- Front end of a servo motor: hangs the 31 kg motor on its machine and carries the front bearing. 3,000 a year.
- Datum: mounting face, z to the rear, angles seen from the rear.
- Machine: 200 mm bore; four M12 bolts on a 265 circle at 45°; 245 mm square of room.
- Bearing 35 x 72 x 17, z = 0 to 17, located against rearward thrust.
- Bearing plate, 105.8 diameter, from z = -11 to -3.2, with four M5 screws on an 88 circle at 0°. Its spigot, 71.95 diameter, goes on to z = 0 in the bearing's seat and clamps the outer ring.
- Stator: octagon 219 across flats, from z = 32. On a 222 circle, M8 bolts at 22.5° and every 90°, heads below the mounting face, and 6 mm pins at 157.5° and 337.5°, 10 deep. Windows 12 wide, 208 across, in line with the bolts.
- Winding ends: radii 75 to 99, from z = 5.7; rotor inside them, from z = 23.
- Loads: 2.2 kN across the bearing, 800 N rearward, 55 N m.
- Hoisted by an M8 eye with a 16 mm collar. Gear oil in front.

The piece joins a thick flange to thin walls, so it's gravity die-cast in A356 and milled from both sides and the top. The flange is 10 mm thick, with 14 mm pads under the M12 bolts. Seven gussets brace it against the octagon's sloping sides; the lifting boss takes the eighth place.

Behind a 5 mm floor, a boss of 83 mm holds the 72 mm bearing seat, and eight ribs tie it to the floor. They stop at radius 71, clear of the winding. A shoulder 5.5 mm thick behind the bearing takes the 800 N.

The stator centres on four spigot segments, 3 mm high and machined to 207.95 mm, one for each window. Counterbores 9.5 mm deep sink the 8 mm bolt heads below the face. The eye's thread lies at z = 19, so its collar clears the flange by 1 mm.

CAD program (CadQuery, mm):

```python
"""Front housing."""

import math
import cadquery as cq

STOCK = 1.2
SKIM = 1  # taken off cast faces that only have to be flat
SPIGOT_PLAY = 0.05
LEAD_IN = 0.5
TAP_DRILL = {2.5: 2.05, 3: 2.5, 4: 3.3, 5: 4.2, 6: 5, 8: 6.8, 16: 14.5}
CLEARANCE = {2.5: 2.7, 3: 3.4, 4: 4.5, 5: 5.5, 8: 9}
DRILL_POINT = 140
FRONT_L = 32
BODY_AF, BODY_CORNER = 219, 3
SPIGOT_D = 208
SPIGOT_FROM = 101.5
SPIGOT_W = 10
SPIGOT_H = 3
SPIGOT_LEAD = 0.7
FLANGE, FLANGE_R, FLANGE_T, FLANGE_BEVEL, FLANGE_DRAFT = 221, 15, 10, 1.5, 1.5
AXIS_H = FLANGE / 2
MOUNT_PCD, MOUNT_D, MOUNT_SINK = 265, 15, 18  # PCD 265 flange, for M12 bolts
PAD_D, PAD_TOP = 24, 14
PILOT_D, PILOT_H, PILOT_BORE, PILOT_CHAMFER = 200, 6, 185, 1
FLOOR_AT, FLOOR_T = -1.5, 5
HUB_D, HUB_H = 116, 11
FACE_RIB_W, FACE_RIB_H = 8, 2.5
FRONT_FOOT, FRONT_DRAFT, FRONT_ROOM_AF, FRONT_ROOM_DRAFT = 8, 1, 209, 2
TIE_PCD = 222
TIE_START = 22.5
TIE_BOLT = 8
TIE_CBORE, TIE_SEAT, TIE_SINK, TIE_BOSS_D = 14, 9.5, 15.8, 16.4
DOWEL_ANGLES = (157.5, 337.5)
DOWEL_D = 6
DOWEL_DEPTH = 10
DOWEL_BOSS_D = 12
GUSSET_OFF, GUSSET_OUT, GUSSET_L, GUSSET_T = 30, 13, 15.5, 4
EYE_X, EYE_D, EYE_THREAD, FRONT_EYE_AT = 60, 15, 8, 19
EYE_DEPTH, EYE_DRILLED, EYE_SEAT_D, EYE_SKIM = 15, 17, 17, 0.3  # for a JIS B 1168 M8 eye bolt, whose 16 collar clears the flange
FRONT_BEARING = (35, 72, 17, 47)  # 6207: bore, outside, width, inner ring
FRONT_BOSS_D, FRONT_BOSS_END, FRONT_SHOULDER_D = 83, 22.5, 65  # the shoulder behind the bearing is 5.5 thick
WEB_T, WEB_H, WEB_R = 4, 8, 71  # ribs behind the floor
PLATE_D = 106
PLATE_T = 7.8
PLATE_PCD = 88
PLATE_SCREW = 5
PLATE_GAP = 0.2  # filled with sealant: the plate bears on the bearing alone, with 4 N m on its screws
PLATE_SEAT = PLATE_T + PLATE_GAP - HUB_H
PLATE_TAP, PLATE_DRILLED, PLATE_BOSS_D, PLATE_BOSS_END = 15, 18, 12, 18


def tan(degrees):
    return math.tan(math.radians(degrees))


def polar(radius, degrees):
    return radius * math.cos(math.radians(degrees)), radius * math.sin(math.radians(degrees))


def circle_of(diameter, count, start=0):
    return [polar(diameter / 2, start + k * 360 / count) for k in range(count)]


MOUNT_HOLES = circle_of(MOUNT_PCD, 4, 45)
TIE_HOLES = circle_of(TIE_PCD, 4, TIE_START)
DOWEL_HOLES = [polar(TIE_PCD / 2, a) for a in DOWEL_ANGLES]
PLATE_HOLES = circle_of(PLATE_PCD, 4)


def polygon(corners):
    """A sketch through corners (x, y) or (x, y, fillet)."""
    sketch = cq.Sketch().face(cq.Wire.makePolygon([cq.Vector(c[0], c[1], 0) for c in corners], close=True))
    for c in corners:
        if len(c) > 2:
            sketch.reset().vertices(cq.selectors.NearestToPointSelector((c[0], c[1], 0))).fillet(c[2])
    return sketch.reset()


def octagon(across, corner=BODY_CORNER):
    return polygon([(x, y, corner) for x, y in circle_of(across / math.cos(math.radians(22.5)), 8, 22.5)])


def square(side, corner=0):
    sketch = cq.Sketch().rect(side, side)
    return sketch.vertices().fillet(corner).reset() if corner else sketch


def drafted(outline, start, end, draft):
    """The outline, drawn from z = start to z = end; it narrows by the draft on its way."""
    part = cq.Workplane("XY").placeSketch(outline).extrude(abs(end - start), taper=draft)
    if end < start:
        part = part.rotate((0, 0, 0), (1, 0, 0), 180)
    return part.translate((0, 0, start))


def turned(profile):
    """A solid of revolution about z, through corners (radius, z) or (radius, z, fillet)."""
    return cq.Workplane("XZ").placeSketch(polygon(profile)).revolve(360, (0, 0, 0), (0, 1, 0))


def boss(diameter, start, end, draft):
    """A round boss or core pin, of that diameter at z = start, narrowing toward z = end."""
    return turned([(0, start), (diameter / 2, start), (diameter / 2 - abs(end - start) * tan(draft), end), (0, end)])


def rib(r_from, r_to, thick, start, end, draft):
    """A radial rib along x, of that thickness at z = start."""
    foot = cq.Sketch().rect(r_to - r_from, thick)
    return drafted(foot, start, end, draft).translate(((r_from + r_to) / 2, 0, 0))


def roots(part, z):
    """The edges round all that stands on the part's largest face at that height."""
    face = max((f for f in part.faces("|Z").vals() if abs(f.Center().z - z) < 0.01), key=lambda f: f.Area())
    return [edge for wire in face.innerWires() for edge in wire.Edges()]


def point_length(diameter):
    return diameter / 2 / tan(DRILL_POINT / 2)


def blind_hole(diameter, depth, drill, drilled, sink=LEAD_IN):
    """A tapped or reamed hole from z = 0 toward +z, with its chamfer and the drilled hole beyond it."""
    return turned([(0, -2), (diameter / 2 + sink, -2), (diameter / 2 + sink, 0), (diameter / 2, sink), (diameter / 2, depth),
                   (drill / 2, depth), (drill / 2, drilled), (0, drilled + point_length(drill))])


def tapped(size, depth, drilled):
    return blind_hole(size, depth, TAP_DRILL[size], drilled, min(LEAD_IN, size / 10))


def through(diameter, start, end):
    return boss(diameter, start, end, 0)


def spots(points, z=0, flip=False):
    """Places for features that point to the rear, or to the front if flipped."""
    return [cq.Location((x, y, z), (1, 0, 0), 180 * flip) for x, y in points]


def turns(count, start=0):
    """Places for features repeated about z."""
    return [cq.Location((0, 0, 0), (0, 0, 1), start + k * 360 / count) for k in range(count)]


def copies(part, places):
    return cq.Workplane("XY").pushPoints(places).eachpoint(lambda place: part.val().moved(place))


def spigot_ribs(tip, floor):
    """One on each tie bolt's boss; their tips stand over the rim, as stock for the spigot."""
    spread = (tip - floor) * tan(1)
    foot = rib(SPIGOT_FROM - spread, SPIGOT_D / 2 + STOCK + spread, SPIGOT_W + 2 * spread, floor, tip, 1)
    return copies(foot, turns(4, TIE_START))


def stator_face():
    """What is cut from a housing's rim, which lies at z = 0, to leave its spigot."""
    r, clear = (SPIGOT_D - SPIGOT_PLAY) / 2, SPIGOT_H + 2 * STOCK
    return turned([(0, SPIGOT_H), (r - SPIGOT_LEAD, SPIGOT_H), (r, SPIGOT_H - SPIGOT_LEAD), (r, 0), (FLANGE, 0), (FLANGE, clear), (0, clear)])


def lifting_thread():
    """From the top of its boss at z = 0, which is skimmed flat for the eye's collar."""
    thread = tapped(EYE_THREAD, EYE_DEPTH, EYE_DRILLED).translate((0, 0, EYE_SKIM))
    return through(EYE_SEAT_D, -2, EYE_SKIM).union(thread)


FRONT_FOOT_AF = BODY_AF + 2 * (FRONT_L - FRONT_FOOT) * tan(FRONT_DRAFT)
FRONT_EYE_TOP = BODY_AF / 2 + (FRONT_L - FRONT_EYE_AT) * tan(FRONT_DRAFT)


def front_room():
    """The room for the front end turns, with bosses for tie bolts and pins in its corners."""
    floor, rim = FLOOR_AT + FLOOR_T, FRONT_L + STOCK
    room = drafted(octagon(FRONT_ROOM_AF, 8), rim, floor, FRONT_ROOM_DRAFT).faces("<Z").edges().fillet(2)
    for points, diameter in ((TIE_HOLES, TIE_BOSS_D), (DOWEL_HOLES, DOWEL_BOSS_D)):
        room = room.cut(copies(boss(diameter, rim, floor, -FRONT_ROOM_DRAFT), spots(points)))
    return room


def front_eye_boss():
    inner = BODY_AF / 2 * tan(22.5) - 2
    end = FRONT_EYE_AT + EYE_D / 2
    plan = polygon([(inner, FLANGE_T - 1), (EYE_X + EYE_D / 2 + 0.3, FLANGE_T - 1), (EYE_X + EYE_D / 2 - 0.2, end, EYE_D / 2), (inner, end)])
    return (
        cq.Workplane("XZ", origin=(0, AXIS_H, 0))
        .placeSketch(plan)
        .extrude(2 * EYE_D)
        .intersect(drafted(square(FRONT_FOOT_AF), FRONT_FOOT, FRONT_L, FRONT_DRAFT))
    )


def gusset():
    """Braces the flange against a sloping side of the octagon, which faces +x here."""
    side = BODY_AF / 2
    return (
        cq.Workplane("XY", origin=(side - 2 + (GUSSET_OUT + 2) / 2, 0, FLANGE_T))
        .rect(GUSSET_OUT + 2, GUSSET_T)
        .workplane(offset=GUSSET_L)
        .center(-GUSSET_OUT / 2, 0)
        .rect(2, GUSSET_T / 2)
        .loft(ruled=True)
    )


def front_casting():
    """As it leaves the die, which parts at the flange's bevel."""
    floor, rim, width, boss_end = FLOOR_AT + FLOOR_T, FRONT_L + STOCK, FRONT_BEARING[2], FRONT_BOSS_END + SKIM
    pilot, recess, hub, plate, seat = PILOT_D / 2 + STOCK, PILOT_BORE / 2, HUB_D / 2, PLATE_D / 2 - STOCK, FRONT_BEARING[1] / 2 - STOCK
    sides = [cq.Location((0, 0, 0), (0, 0, 1), a) * cq.Location((0, off, 0))
             for a in (45, 135, 225, 315) for off in (-GUSSET_OFF, GUSSET_OFF) if (a, off) != (45, GUSSET_OFF)]
    casting = (
        drafted(square(FLANGE, FLANGE_R), FLANGE_BEVEL, FLANGE_T, FLANGE_DRAFT)
        .faces(">Z").edges().fillet(0.8)
        .union(drafted(square(FLANGE, FLANGE_R), FLANGE_BEVEL, -STOCK, 35))
        .union(drafted(octagon(FRONT_FOOT_AF), FRONT_FOOT, rim, FRONT_DRAFT))
        .union(copies(boss(PAD_D, FLANGE_T, PAD_TOP + STOCK, 12), spots(MOUNT_HOLES)))
        .union(front_eye_boss())
        .union(copies(gusset(), sides))
        .cut(front_room())
    )
    # pilot, floor and hub
    casting = casting.union(
        turned([(0, 0), (pilot + 0.3, 0), (pilot, -PILOT_H - STOCK), (recess + 0.2, -PILOT_H - STOCK), (recess - 0.2, FLOOR_AT, 1.5),
                (hub + 0.6, FLOOR_AT, 2.5), (hub, -HUB_H - STOCK), (0, -HUB_H - STOCK)])
    ).union(copies(rib(hub - 2, recess + 3, FACE_RIB_W, FLOOR_AT + 0.5, FLOOR_AT - FACE_RIB_H, 25), turns(4)))
    # bearing boss with its ribs and screw bosses
    casting = (
        casting
        .union(turned([(0, floor - 1), (FRONT_BOSS_D / 2 + 0.6, floor - 1), (FRONT_BOSS_D / 2, boss_end, 1.5), (0, boss_end)]))
        .union(copies(boss(PLATE_BOSS_D, floor - 1, PLATE_BOSS_END, 3), spots(PLATE_HOLES)))
        .union(copies(rib(FRONT_BOSS_D / 2 - 2, WEB_R, WEB_T, floor - 1, floor + WEB_H, 3), turns(8)))
    )
    casting = casting.newObject(roots(casting, floor)).fillet(1.5)
    casting = casting.cut(
        turned([(0, -HUB_H - STOCK), (plate, -HUB_H - STOCK), (plate - 0.45, PLATE_SEAT - STOCK), (seat, PLATE_SEAT - STOCK), (seat - 0.6, width - STOCK),
                (FRONT_SHOULDER_D / 2, width - STOCK), (FRONT_SHOULDER_D / 2 + 0.4, boss_end), (0, boss_end)])
    ).union(spigot_ribs(rim + SPIGOT_H, floor - 1))
    # cored bolt holes
    return (
        casting
        .cut(copies(boss(MOUNT_D - 2 * STOCK, PAD_TOP + STOCK, -STOCK, 2), spots(MOUNT_HOLES)))
        .cut(copies(boss(TIE_CBORE - 2, -STOCK, TIE_SEAT - STOCK, 3), spots(TIE_HOLES)))
    )


pilot, plate, seat, far = PILOT_D / 2, PLATE_D / 2, FRONT_BEARING[1] / 2, FLANGE
# flange face, pilot, plate recess and bearing seat
housing = front_casting().cut(
    turned([(far, 0), (pilot, 0), (pilot, PILOT_CHAMFER - PILOT_H), (pilot - PILOT_CHAMFER, -PILOT_H), (WEB_R, -PILOT_H), (WEB_R, -HUB_H),
            (plate + LEAD_IN, -HUB_H), (plate, LEAD_IN - HUB_H), (plate, PLATE_SEAT), (seat + LEAD_IN, PLATE_SEAT), (seat, PLATE_SEAT + LEAD_IN),
            (seat, FRONT_BEARING[2]), (0, FRONT_BEARING[2]), (0, -2 * HUB_H), (far, -2 * HUB_H)])
)
housing = housing.cut(stator_face().translate((0, 0, FRONT_L)))
housing = housing.cut(through(PLATE_PCD, FRONT_BOSS_END, FRONT_L))

mount_hole = turned([(0, 0), (MOUNT_SINK / 2, 0), (MOUNT_D / 2, (MOUNT_SINK - MOUNT_D) / 2), (MOUNT_D / 2, PAD_TOP), (PAD_D / 2, PAD_TOP),
                     (PAD_D / 2, PAD_TOP + 2 * STOCK), (0, PAD_TOP + 2 * STOCK)])
tie_hole = turned([(0, 0), (TIE_SINK / 2, 0), (TIE_CBORE / 2, (TIE_SINK - TIE_CBORE) / 2), (TIE_CBORE / 2, TIE_SEAT), (CLEARANCE[TIE_BOLT] / 2, TIE_SEAT),
                   (CLEARANCE[TIE_BOLT] / 2, FRONT_L), (0, FRONT_L)])
housing = (
    housing
    .cut(copies(mount_hole, spots(MOUNT_HOLES)))
    .cut(copies(tie_hole, spots(TIE_HOLES)))
    .cut(copies(blind_hole(DOWEL_D, DOWEL_DEPTH, DOWEL_D - 0.2, DOWEL_DEPTH + 2), spots(DOWEL_HOLES, FRONT_L, flip=True)))
    .cut(copies(tapped(PLATE_SCREW, PLATE_TAP, PLATE_DRILLED), spots(PLATE_HOLES, PLATE_SEAT)))
    .cut(copies(lifting_thread(), [cq.Location((EYE_X, FRONT_EYE_TOP, FRONT_EYE_AT), (1, 0, 0), 90)]))
)

result = housing
```
